The upper cover of a drone's motor pod keeps rain and fingers from the coils and the controller. Measure from where the rotor's axis crosses the arm's. The arm is a 30 mm tube that arrives along -x. At z = 0 the cover meets the lower half, whose rim is 52 mm in radius and drawn out along the tube to x = -94. Tapping screws, 2.2 mm thick, come up from it at (-54, ±20) and (47.4, 0) and reach z = 7.5. A circuit board level with the rim, at z = 0, reaches a radius of 48 mm. The magnet ring, 86 mm across, turns from z = 15 upward, and the motor's skirt, 88 mm across, from z = 23.5. It sees sun, rain and knocks in transport from -10 to +50 °C. Make 600 a year.

Six hundred double-curved covers a year are worth a mould. Glass-filled nylon takes knocks and the heat of a motor at a 1.6 mm wall.

The cover rises to 22.5 mm and so stays 1 mm below the turning skirt. Its round mouth is 88.8 mm at the narrowest, which leaves about 1.4 mm round the magnet ring. The mouth has 3° of draft and opens upward, so the mould releases it.

Toward the arm the skin runs out in a 24 mm long cone. Its last 7 mm close round the tube with 0.15 mm of play. From there toward the motor the wall follows the cone inside, because a thick lump there would sink. The last 7 mm themselves are solid down to the tube and thicken from 1 to 3.1 mm, so a shallow sink mark may still show at their inner end. Three bosses, 5 mm across at the joint, have pilot holes 8.5 mm deep that taper from about 1.85 to 1.7 mm, so the screws cut their own thread. A plain round boss at (47.4, 0) would stand only 0.5 mm off the outer wall at the joint and run into it about 7 mm up. The mould's steel in that slot would be a thin blade that soon breaks, so a web as wide as the boss, 5 mm, fills the slot. Boss, web and wall make a thick place, up to 3.7 mm from the hole to the outside and about 6.7 mm just above the hole, so a sink mark may show there too.

The model, in CadQuery:

```python
"""Pod cowl."""

import math
import cadquery as cq

DRAFT = 1
ARM_D = 30
RING_Z = (15, 27)
POD_WALL, POD_MOUTH_D, NECK_X = 1.6, 89, -94
NECK_L, NECK_RISE, NECK_LIP = 24, 7, 1.2  # the cone in which the neck runs out on the tube
NECK_LAND = 7  # where the neck closes round the tube
COWL_ROWS = [(0, 52, 130, 16.3), (8, 51.7, 129, 15.8), (16, 50.4, 124, 12), (20, 48.8, 76, 9), (22.5, 46.8, 49, 9)]
COWL_SCREWS = [(-54, -20), (-54, 20), (47.4, 0)]


def polar(r, angle):
    a = math.radians(angle)
    return r * math.cos(a), r * math.sin(a)


def loop(points, stretches):
    """The closed cubic spline that these control points guide, in so many edges."""
    ring, span = [*points, *points[:3]], len(points) // stretches
    knots = [cq.Vector(*p) for p in mix((1 / 6, 2 / 3, 1 / 6), ring, ring[1:], ring[2:])]
    tangents = [cq.Vector(*p) for p in mix((-1 / 2, 1 / 2), ring, ring[2:])]
    parameters = [float(k) for k in range(span + 1)]
    return cq.Wire.assembleEdges([
        cq.Edge.makeSpline(knots[k:k + span + 1], [tangents[k], tangents[k + span]], parameters=parameters, scale=False)
        for k in range(0, len(points), span)
    ])


def mix(shares, *rings):
    return [tuple(sum(s * v for s, v in zip(shares, values)) for values in zip(*points)) for points in zip(*rings)]


def refined(ring):
    """Twice the control points on the same curve, so that an offset stays even round the bends."""
    return [p for pair in zip(mix((1 / 8, 3 / 4, 1 / 8), ring[-1:] + ring, ring, ring[1:] + ring), mix((1 / 2, 1 / 2), ring, ring[1:] + ring)) for p in pair]


def flowing(rings, stretches, wall=0.0, count=24):
    """A loft that rises from z = 0, guided by rings of control points; with a wall, the room inside it, which runs past z = 0."""
    top, spans = rings[-1][0][2], len(rings) - 1
    if wall:
        rings = [refined(ring) for ring in rings]
    net = [mix((2, -1), *rings[:2]), *rings, mix((-1, 2), *rings[-2:])]

    def level(v):
        i = min(int(v), spans - 1)
        t = v - i
        return mix(((1 - t) ** 3 / 6, (3 * t**3 - 6 * t * t + 4) / 6, (-3 * t**3 + 3 * t * t + 3 * t + 1) / 6, t**3 / 6), *net[i:i + 4])

    def section(v, z=None):
        points = level(v)
        if not wall:
            return loop(points, stretches)
        rises = [cq.Vector(*r).normalized() for r in mix((1, -1), level(v + 0.01), points)]
        runs = mix((1, -1), points[1:] + points[:1], points[-1:] + points)
        points = [cq.Vector(*p) + rise.cross(cq.Vector(*run)).normalized() * wall for p, rise, run in zip(points, rises, runs)]
        if z is not None:
            points = [p + rise * ((z - p.z) / rise.z) for p, rise in zip(points, rises)]
        return loop([p.toTuple() for p in points], stretches)

    fine = [level(k / 8) for k in range(8 * spans + 1)]
    run = [0]
    for a, b in zip(fine, fine[1:]):
        run.append(run[-1] + sum(map(math.dist, a, b)))
    steps = []  # even steps: a loft through uneven ones bulges
    for k in range(1, count):
        s = run[-1] * k / count
        i = sum(r <= s for r in run) - 1
        steps.append((i + (s - run[i]) / (run[i + 1] - run[i])) / 8)
    last = section(spans).BoundingBox()
    solid = cq.Workplane(obj=cq.Solid.makeLoft([section(0, -wall), *map(section, steps), section(spans, last.zmax)]))
    if wall:
        solid = solid.cut(cq.Workplane("XY", origin=(0, 0, top - wall)).rect(400, 400).extrude(50))
    return solid


def teardrop(z, r, tip, half):
    """A ring round the pod, drawn out into the neck on the tube."""
    points = [polar(1.047 * r, angle) for angle in (15, 45, 75, 105)] + [polar(1.047 * r + 0.04 * (tip - r), 135)]
    points += [(-r - share * (tip - r), wide * half) for share, wide in ((0.22, 1.3), (0.62, 1.03), (1, 0.8))]
    return [(x, y, z) for x, y in points + [(x, -y) for x, y in points[::-1]]]


def peg(at, z0, z1, d, draft=DRAFT):
    """A drafted round, d across at z1 and wider at z0."""
    root = d / 2 + abs(z1 - z0) * math.tan(math.radians(draft))
    return cq.Workplane(obj=cq.Solid.makeCone(root, d / 2, abs(z1 - z0), cq.Vector(*at, z0), cq.Vector(0, 0, z1 - z0)))


def turned(outline):
    """A round piece from its half section: (along the axis, diameter)."""
    return cq.Workplane("XY").polyline([(x, d / 2) for x, d in outline]).close().revolve(360, (0, 0, 0), (1, 0, 0))


def pod_half(rows):
    """Skin, room and tube notch of a pod's half; the neck runs out on the tube in a cone."""
    rings = [teardrop(*row) for row in rows]
    tip, root, root_x, wall = ARM_D + 2 * NECK_LIP, ARM_D + 2 * (NECK_LIP + NECK_RISE), NECK_X + NECK_L, POD_WALL * math.hypot(1, NECK_RISE / NECK_L)
    nose = turned([(NECK_X, 0), (80, 0), (80, 180), (root_x, 180), (root_x, root), (NECK_X, tip)])
    throat = turned([(NECK_X, 0), (80, 0), (80, 180), (root_x + 60, 180), (root_x, root - 2 * wall), (NECK_X, tip - 2 * wall)])  # keeps the wall even under the cone
    lean = math.tan(math.radians(2 * DRAFT))
    land = cq.Plane(origin=(NECK_X + NECK_LAND, 0, 0), xDir=(0, 1, 0), normal=(1, 0, -lean))
    room = flowing(rings, 4, POD_WALL).intersect(throat).intersect(cq.Workplane(land).rect(400, 400).extrude(200))
    notch = cq.Workplane("YZ", origin=(NECK_X - 4, 0, 0)).circle(ARM_D / 2 + 0.15).extrude(NECK_LAND + 10)
    return flowing(rings, 4).intersect(nose), room, notch


skin, room, notch = pod_half(COWL_ROWS)
top = COWL_ROWS[-1][0]
(x, y), grow = COWL_SCREWS[-1], 2 * top * math.tan(math.radians(DRAFT))

# the last boss runs into the wall as a web: a slot between them would need a blade of steel in the mould
webbed = (
    cq.Workplane("XY", origin=(x + 2, y, 0))
    .slot2D(4 + 5, 5)
    .workplane(offset=top)
    .slot2D(4 + 5 + grow, 5 + grow)
    .loft(ruled=True)
)
rounds = [peg(at, top, 0, 5) for at in COWL_SCREWS[:-1]]
for boss, at in zip([*rounds, webbed], COWL_SCREWS):
    room = room.cut(boss.cut(peg(at, 0, 8.5, 1.7, 0.5)))

mouth = peg((0, 0), top + 1, RING_Z[0] - 2, POD_MOUTH_D - 1, 3)

result = skin.cut(room).cut(mouth).cut(notch)
```
